Rotor chamber and gas ways of a Roots vacuum booster. Datum: chamber centre, x along the shafts, z up; mm.

- Rotors 166.6 across turn about y ±58 and clear the bore by 0.25 cold. Each traps gas between tips 180° apart.
- Bearing plates at x ±150: ovals of radius 124 round both axes. Ten M10, evenly spaced, and four M8 (y ±45) on an oval of 109; 10 mm dowels at y ±167. An O-ring in each plate seals on the casing's end face, on an oval of 96.
- A 10 mm port from each plate, at z −84 and y ±15.4 (sign as x), opens into the outlet.
- ISO-F160 inlet at z 217, outlet at −231. ISO-F100 outlet at y 293, z −110.
- Relief valve at y 196, from outlet to inlet: seat 112 across at z 100; lid at z 217 over a 130 opening, four M10 on a 131 square.
- M20 × 1.5 gauge port; M8 earth bolt.
- Clean, dry gas; 1 bar outside; 40 kg on the inlet; 300 a year.

The relief path must join outlet and inlet, so I run it inside the body as a cored duct. Sand-cast iron allows such hidden ways, and 300 a year pays for patterns but not for dies. The casting is stress-relieved before boring, because later warping would use up the 0.25 mm tip gap.

The two bores are 167.1 mm. The throats are 92 mm wide, which leaves each rotor enclosed over 196°. A pocket spans 180°, so it shuts on one side before it opens on the other.

The duct's flat far wall is 9 mm thick and spans 149 mm. Under 1 bar it sees about 0.5 × 0.1 × (149/9)² = 14 MPa, which is low for iron.

Between its hoop ribs the barrel has a radius of 103 mm outside, a wall of 19 mm. The end screws lie further out, at 109 mm. A solid band at least 27 mm long at each end therefore holds their blind threads. The valve seat gets a machined deck 16 mm thick.

CAD program (build123d, mm):

```python
"""Casing."""

from functools import cache
from math import cos, degrees, hypot, pi, radians, sin, sqrt, tan
from build123d import *

GEAR, DRIVE = -1, 1  # the two ends, as signs of x
ENDS = (GEAR, DRIVE)
FRONT, BACK = -1, 1  # the two sides, as signs of y
CENTRES = 116
HALF = CENTRES / 2
NEAR, FAR = -HALF, HALF  # y of the drive shaft and of the driven shaft
BODY_R = 124
CASING_END = 150
PLATE_T = 60
DRAFT, BOSS_BLEND = tan(radians(1)), 3
TIP_R = 83.5
LOBE_GAP, TIP_GAP = 0.4, 0.25  # cold; they allow for rotors 60 K hotter than the casing
BORE_R = TIP_R - LOBE_GAP / 2 + TIP_GAP
WALL_R = 103  # the barrel between its ribs
DUCT_R = 96  # the barrel inside the bypass duct
RIB_PITCH, RIB_T, RIBBED = 62, 9, 123
SIDE_RIB_T, SIDE_RIB_DRAFT = 9, tan(radians(6))
BLEND, RIB_EDGE, RIB_SWEEP = 4, 2.5, 12  # roots and edges of ribs, and their turn from barrel to neck
SHOULDER = [(69, 130), (81, 116, 12), (88, 66)]  # (y, z) of the roll beside each funnel
INLET_H, OUTLET_H = 217, -231
PORT_BORE, NECK_R, PORT_FLANGE_T = 150, 88, 16
FUNNEL_X, FUNNEL_Y, FUNNEL_TOP, FUNNEL_EDGE = 124, 58, 76, 7  # from the middle: along the barrel, across it, and under the flange
THROAT_X, THROAT_Y, THROAT_TOP = 108, 46, 58  # leaves each rotor enclosed over 196 degrees
ISO160 = dict(d=225, t=12, recess=153, circle=200, bolts=8, bolt=10, tap=20.5, ring=160)  # ISO 1609, ISO-F160; t is the blank's
ISO100 = dict(d=165, t=12, recess=102, circle=145, bolts=8, bolt=8, tap=13.5, ring=109)  # ISO 1609, ISO-F100 side outlet
ISO_RECESS = 4.5
TOWER_Y, TOWER_CORNER = 279, 7
TOWER_WALL, TOWER_ROOF, TOWER_FLOOR = 9, 32, (9, 31)  # the floor rises from the outlet flange to the far wall
SIDE_Y, SIDE_H, SIDE_BORE = 293, -110, 100
SIDE_WALL = SIDE_Y - TOWER_Y + TOWER_WALL
GAUGE_Y, GAUGE_H, GAUGE_BOSS, GAUGE_BLEND = -114, 198, 29, 1.2
GAUGE_TAP, GAUGE_BORE, GAUGE_DEPTH = 15, 10, 44
COVER_TAP, PLATE_TAP, LID_TAP = 19.5, 17, 18.5
EARTH_H = 30
EARTH_BOSS = 24
EARTH_TAP = 13
VALVE_Y, VALVE_OPENING = 196, 130
DECK_H, DECK_T = 100, 16
SEAT_D = 112
LID_PITCH = 131
SCREW_R = 109
SCREW_PITCH = (2 * pi * SCREW_R + 2 * CENTRES) / 10
SCREW_STEP = degrees(SCREW_PITCH / SCREW_R)
BOSS_FACE = 53
PLATE_SCREWS = [(u, v) for u in (-45, 45) for v in (-SCREW_R, SCREW_R)]
DOWELS = [(-HALF - SCREW_R, 0), (HALF + SCREW_R, 0)]
DOWEL_D, DOWEL_L = 10, 90  # through a plate, into casing and cover
DOWEL_OUT = (DOWEL_L - PLATE_T) / 2
PITCH = {4: 0.7, 5: 0.8, 6: 1, 8: 1.25, 10: 1.5, 12: 1.75}
FINE = 1.5
DRILL_POINT, TAP_RUN_OUT = 0.3, 2.5  # in diameters, and in pitches
SPOT = 2
WAY_D, WAY_AT, WAY_LEAN = 10, 16, 7  # the gallery down a plate; it leans to pass the lowest cover screw
WAY_MOUTH_H = 28
WAY_RISE = 20
WAY_PORT_H, WAY_PORT_L = -84, CASING_END - THROAT_X + 2  # where it crosses into the casing, inside the O-ring
PLUG_D = 20


def polar(r, angle, about=(0, 0)):
    return (about[0] + r * cos(radians(angle)), about[1] + r * sin(radians(angle)))


def circle_of(d, n, start=None, about=(0, 0)):
    """Places on a bolt circle; they straddle the centre lines unless a start is given."""
    return [polar(d / 2, (180 / n if start is None else start) + 360 * k / n, about) for k in range(n)]


def cover_screws():
    """Ten places at even steps round the oval, each with its outward angle."""
    arcs = [(side + k * SCREW_STEP, u) for side, u in ((0, HALF), (180, -HALF)) for k in (-1.5, -0.5, 0.5, 1.5)]
    return [(polar(SCREW_R, a, (u, 0)), a) for a, u in arcs + [(90, 0), (270, 0)]]


def outline(points, plane=Plane.XY):
    """A closed outline; a third number rounds that corner, or chamfers it if it is negative."""
    with BuildSketch() as sketch:
        with BuildLine():
            Polyline(*[p[:2] for p in points], close=True)
        make_face()
        for u, v, size in (p for p in points if len(p) > 2):
            corner = sketch.vertices().sort_by_distance((u, v, 0))[0]
            if size > 0:
                fillet(corner, size)
            else:
                chamfer(corner, -size)
    return plane * sketch.face()


def both_sides(half):
    """An outline from its half at positive u."""
    return half + [(-p[0], *p[1:]) for p in reversed(half)]


def oval(r, plane=Plane.XY):
    with BuildSketch() as sketch:
        SlotCenterToCenter(CENTRES, 2 * r)
    return plane * sketch.face()


def half_section(points):
    """A sketch of (radius, z), to revolve about Z."""
    return outline(points, Plane.XZ)


def turned(points):
    """A round boss or cutter, to be placed on a piece."""
    with BuildPart() as part:
        revolve(half_section(points))
    return part.part


def sharp_edges(shape, inside):
    """The inside corners, or the outside edges, that are not yet rounded."""
    sides = {}
    for face in shape.faces():
        for edge in face.edges():
            sides.setdefault(edge, []).append((face.normal_at(edge @ 0.5), edge % 0.5))
    turn = lambda a, b: a[0].cross(b[0]).dot(b[1] if inside else a[1])
    return [edge for edge, pair in sides.items() if len(pair) == 2 and turn(*pair) > 0.1]


def blend(part, r, where=lambda p: True):
    """Fillets the inside corners whose middle lies at such a place."""
    fillet([e for e in sharp_edges(part.part, inside=True) if where(e @ 0.5)], r)


def round_off(part, r, where=lambda p: True):
    """Fillets the outside edges whose middle lies at such a place."""
    fillet([e for e in sharp_edges(part.part, inside=False) if where(e @ 0.5)], r)


def boss(face, d, height):
    """A cast boss behind a face, with draft."""
    return face * Rot(0, 0, -90) * turned([(0, 0), (d / 2, 0), (d / 2 + height * DRAFT, -height), (0, -height)])


def placed(tool, faces, places):
    """Copies at places on one face, or on each of several."""
    return [face * Pos(*p) * tool for face in ([faces] if isinstance(faces, Plane) else faces) for p in places]


def cut(tools):
    add(tools, mode=Mode.SUBTRACT)


def drill(faces, places, d, depth, point=False, counterbore=None):
    """Holes from a face into the piece behind it; a blind one ends flat, or in the drill's point if point is set. counterbore: (diameter, depth)."""
    mouth = [(counterbore[0] / 2, 0), (counterbore[0] / 2, -counterbore[1]), (d / 2, -counterbore[1])] if counterbore else [(d / 2, 0)]
    cut(placed(turned([(0, 0), *mouth, (d / 2, -depth), (0, -depth - DRILL_POINT * d * point)]), faces, places))


def tap(faces, places, d, depth, pitch=None, through=None):
    """Tapped holes: the core hole goes 2.5 pitches deeper, or right through a wall."""
    pitch = pitch or PITCH[d]
    core, deep = d - pitch, through or depth + TAP_RUN_OUT * pitch
    tip = deep if through else deep + DRILL_POINT * core
    cut(placed(turned([(0, 0), (d / 2, 0), (d / 2, -depth), (core / 2, -depth), (core / 2, -deep), (0, -tip)]), faces, places))


def level(z):
    return Plane.XY.offset(z)


UNDERSIDE = Plane((0, 0, 0), x_dir=(1, 0, 0), z_dir=(0, 0, -1))
MIDDLE, SHAFTS = [(0, 0)], [(NEAR, 0), (FAR, 0)]
COVER_SCREWS = [place for place, _ in cover_screws()]
WAY_TOP = WAY_MOUTH_H + (BOSS_FACE - WAY_AT) * tan(radians(WAY_RISE))
WAY_PORT = [((WAY_TOP - WAY_PORT_H) * tan(radians(WAY_LEAN)), WAY_PORT_H)]
INLET_FACE = level(INLET_H)
OUTLET_FACE = UNDERSIDE.offset(-OUTLET_H)
SIDE_FACE = Plane((0, SIDE_Y, SIDE_H), x_dir=(1, 0, 0), z_dir=(0, 1, 0))
GAUGE_FACE = Plane((0, GAUGE_Y, GAUGE_H), x_dir=(1, 0, 0), z_dir=(0, -1, 0))
EARTH_FACE = SIDE_FACE.shift_origin((0, SIDE_Y, EARTH_H))
LID_FACE = Plane((0, VALVE_Y, INLET_H))
LID_BOLTS = circle_of(LID_PITCH * sqrt(2), 4)
OUTSIDE = HALF + BODY_R + 15  # clear of the barrel


def tower_plan(wall, z, far=TOWER_Y):
    """The neck and the bypass tower, seen from above."""
    r, far = NECK_R - wall, far - wall
    with BuildSketch() as sketch:
        with BuildLine():
            arc = CenterArc((0, 0), r, 179, 182)
            x = (arc @ 1).X - (far - (arc @ 1).Y) * DRAFT
            Polyline(arc @ 1, (x, far), (-x, far), arc @ 0)
        make_face()
        fillet(sketch.vertices().group_by(Axis.Y)[-1], TOWER_CORNER)
    return level(z) * sketch.face()


def across(side):
    """The plane x = 0; u runs from the parting toward that side, and v upward."""
    return Plane((0, 0, 0), x_dir=(0, side, 0), z_dir=(side, 0, 0))


def barrel_quarter():
    """Its arc stops 1 degree short of the top, and runs on straight for draft."""
    with BuildSketch() as sketch:
        with BuildLine():
            arc = CenterArc((HALF, 0), BODY_R, 0, 89)
            Polyline(arc @ 1, (0, (arc @ 1).Y + (arc @ 1).X * DRAFT), (0, 0), arc @ 0)
        make_face()
    return sketch.face()


def between_ribs(side, x0, x1):
    """The room from one rib's flank to the next; it widens from the parting, for draft."""
    tip, lean = HALF + BODY_R, (HALF + BODY_R) * DRAFT
    with BuildPart() as part:
        extrude(outline([(x0 + lean, 0), (x0 - lean, 2 * side * tip), (x1 + lean, 2 * side * tip), (x1 - lean, 0)]), -OUTLET_H, dir=(0, 0, 1))
    return part.part


def bay(side, x0, x1, roof):
    """The hollow on the barrel between two ribs, from the side rib up to a roof of (u, v)."""
    floor = [(u, SIDE_RIB_T / 2 + (HALF + BODY_R - u) * SIDE_RIB_DRAFT) for u in (roof[-1][0], OUTSIDE)]
    with BuildPart() as part:
        with BuildSketch(across(side)) as section:
            add(outline([*roof, *floor]))
            with Locations((HALF, 0)):
                Circle(WALL_R, mode=Mode.SUBTRACT)
            fillet([v for v in section.vertices() if HALF < v.X < HALF + WALL_R and v.Y < WALL_R], BLEND + 3)
        extrude(amount=CASING_END, dir=(1, 0, 0))
        add(between_ribs(side, x0, x1), mode=Mode.INTERSECT)
    return part.part


def flange_back(height):
    """(u, v) of a port flange's back, which thickens toward the parting for draft."""
    return [(u, height - PORT_FLANGE_T + (u - ISO160["d"] / 2) * DRAFT) for u in (OUTSIDE, 0)]


def neck_bay(height):
    """Between the hoop ribs the hollow runs on up the neck to the flange."""
    with BuildPart() as part:
        add(bay(FRONT, RIB_T / 2, RIB_PITCH - RIB_T / 2, flange_back(height)))
        Cylinder(NECK_R, 2 * height, mode=Mode.SUBTRACT)
        round_off(part, BLEND + 2, lambda p: RIB_T < p.X < RIB_PITCH - RIB_T and p.Y > -NECK_R)
        round_off(part, BLEND, lambda p: p.Y > 1 - OUTSIDE)
    return part.part


def funnel(x, y, x_top, top, edge):
    """A wedge on the barrel that spreads a round port along the rotors."""
    with BuildPart() as part:
        extrude(outline(both_sides([(x, -2 * edge), (x, BODY_R - edge, 3 * edge), (x_top, top)]), Plane.XZ), y, both=True, taper=1.5)
        round_off(part, edge, lambda p: abs(p.Y) > y - 1 and abs(p.X) > 1)
    return part.part


def casing_eighth(side, height, floor=None):
    """The outside from the middle to the drive end, from the parting to one side, and from the shafts up to a port."""
    rim, rib, roof = ISO160["d"] / 2, RIB_PITCH + RIB_T / 2, [(OUTSIDE, SHOULDER[0][1]), *SHOULDER]
    raw = lambda p: 1 < p.X < CASING_END - 1 and abs(p.Y) > 1 and 1 < p.Z < height - 1
    slope = (FUNNEL_X - FUNNEL_TOP) / (height - PORT_FLANGE_T - BODY_R)
    peak = BODY_R + (FUNNEL_X - NECK_R / 2) / slope
    with BuildPart() as flange:
        extrude(outline([(0, height), (OUTSIDE, height), *flange_back(height)], across(side)), OUTSIDE, dir=(1, 0, 0))
        Cylinder(rim, 3 * height, rotation=(0, 0, 180), mode=Mode.INTERSECT)
        if side == BACK:
            round_off(flange, RIB_EDGE, raw)
    with BuildPart() as part:
        extrude(tower_plan(0, 0), 1.5 * height, both=True)  # neck and tower
        add(funnel(FUNNEL_X + FUNNEL_EDGE * slope, FUNNEL_Y, NECK_R / 2, peak, FUNNEL_EDGE))
        for plane in (Plane.XY, Plane.YZ, Plane((0, 0, 0), z_dir=(0, side, 0))):
            split(bisect_by=plane)
        blend(part, 2 * BLEND)
        split(bisect_by=level(height), keep=Keep.BOTTOM)
        if floor:  # the tower's underside
            near, far = (height - rise for rise in floor)
            extrude(outline([(0, height), (0, near + 3), (rim + 5 * BLEND, near, rim), (TOWER_Y + 1, far), (TOWER_Y + 1, height)], Plane.YZ), rim, both=True, mode=Mode.SUBTRACT)
            round_off(part, BLEND, lambda p: p.X > 1 and p.Y > rim and p.Z > BODY_R)
        with BuildPart() as barrel:
            extrude(across(side) * barrel_quarter(), CASING_END, dir=(1, 0, 0))
            if side == BACK:
                cut([bay(side, -rib, RIBBED, roof)])
                blend(barrel, BLEND)
                round_off(barrel, RIB_EDGE, raw)
        blend(part, BLEND + 2)
        add(flange.part)
        blend(part, BLEND + 1)
        if side == FRONT:  # on the far side the tower takes the place of the ribs
            with BuildPart():  # the hoop ribs run on up the neck, flush with the flange's rim
                extrude(flange.faces().sort_by(Axis.Z)[-1], -height)
                cut([between_ribs(side, rib, OUTSIDE)])
            cut([bay(side, rib, RIBBED, roof)])
            blend(part, RIB_SWEEP, lambda p: p.X < RIB_PITCH)
            blend(part, BLEND)
            cut([neck_bay(height)])
            round_off(part, RIB_EDGE, raw)
    return part.part


@cache
def casing_outside():
    upper = casing_eighth(FRONT, INLET_H).fuse(casing_eighth(BACK, INLET_H), tol=0.001)
    lower = casing_eighth(FRONT, -OUTLET_H).fuse(casing_eighth(BACK, -OUTLET_H, TOWER_FLOOR), tol=0.001)
    with BuildPart() as part:
        add([upper, lower.mirror(Plane.XY)])
        mirror(about=Plane.YZ)
        add([boss(GAUGE_FACE, GAUGE_BOSS, BLEND - GAUGE_Y - NECK_R), boss(SIDE_FACE, ISO100["d"], SIDE_WALL), boss(EARTH_FACE, EARTH_BOSS, SIDE_WALL)])
        blend(part, GAUGE_BLEND, lambda p: hypot(p.X, p.Z - GAUGE_H) < GAUGE_BOSS)
        blend(part, BOSS_BLEND, lambda p: p.Y > VALVE_Y)
    return part.part


@cache
def casing_passages():
    """The cored gas ways: necks, throats, valve chamber and bypass duct."""
    near, far, sill = THROAT_Y / 2, TOWER_Y - TOWER_WALL + 1, DECK_H + SPOT
    roof, floor = INLET_H - TOWER_ROOF, OUTLET_H + TOWER_ROOF
    with BuildPart() as part:
        with BuildSketch(Plane.YZ) as ways:
            add(outline([(near, sill), (far, sill), (far, roof), (near, roof)]))
            add(outline([(near, floor), (ISO160["d"] / 2, floor + 1), (far, OUTLET_H + TOWER_FLOOR[1] + TOWER_WALL + 2), (far, DECK_H - DECK_T), (near, DECK_H - DECK_T)]))
            add(oval(DUCT_R), mode=Mode.SUBTRACT)
            fillet(ways.vertices().sort_by_distance((VALVE_Y - SEAT_D, DECK_H - DECK_T, 0))[0], BLEND + 2)
        extrude(amount=NECK_R, dir=(1, 0, 0), both=True)
        extrude(tower_plan(TOWER_WALL, OUTLET_H), INLET_H - OUTLET_H, dir=(0, 0, 1), mode=Mode.INTERSECT)
        round_off(part, BLEND)
        for way, height in ((Plane.XY, INLET_H), (UNDERSIDE, -OUTLET_H)):
            add(way * turned([(0, sill), (PORT_BORE / 2, sill, 2 * BLEND), (PORT_BORE / 2, height), (0, height)]))
            add(way * funnel(THROAT_X, THROAT_Y, THROAT_TOP, height - PORT_FLANGE_T - BLEND, FUNNEL_EDGE))
    return part.part


def end_face(end):
    return Plane((end * CASING_END, 0, 0), x_dir=(0, end, 0), z_dir=(end, 0, 0))


def flange_holes(flange):
    return circle_of(flange["circle"], flange["bolts"])


@cache
def make_casing():
    """It is lifted by hoist rings in the inlet flange's holes."""
    ends = [end_face(end) for end in ENDS]
    with BuildPart() as part:
        add(casing_outside())
        cut(casing_passages())
        drill(end_face(DRIVE), SHAFTS, 2 * BORE_R, 2 * CASING_END)  # the rotors' chamber
        tap(ends, COVER_SCREWS, 10, COVER_TAP)
        tap(ends, PLATE_SCREWS, 8, PLATE_TAP)
        drill(ends, DOWELS, DOWEL_D, DOWEL_OUT + 1)
        drill(ends, WAY_PORT, WAY_D, WAY_PORT_L)  # from the oil cases into the outlet throat
        drill(LID_FACE, MIDDLE, SEAT_D, INLET_H - DECK_H + DECK_T + 1, counterbore=(VALVE_OPENING, INLET_H - DECK_H))  # for the valve
        tap(LID_FACE, LID_BOLTS, 10, LID_TAP)
        drill([INLET_FACE, OUTLET_FACE], MIDDLE, ISO160["recess"], ISO_RECESS)
        tap([INLET_FACE, OUTLET_FACE], flange_holes(ISO160), ISO160["bolt"], ISO160["tap"])
        drill(SIDE_FACE, MIDDLE, SIDE_BORE, SIDE_WALL + 1, counterbore=(ISO100["recess"], ISO_RECESS))
        tap(SIDE_FACE, flange_holes(ISO100), ISO100["bolt"], ISO100["tap"])
        tap(GAUGE_FACE, MIDDLE, PLUG_D, GAUGE_TAP, FINE)
        drill(GAUGE_FACE, MIDDLE, GAUGE_BORE, GAUGE_DEPTH)
        tap(EARTH_FACE, MIDDLE, 8, EARTH_TAP)
    return part.part


result = make_casing()
```
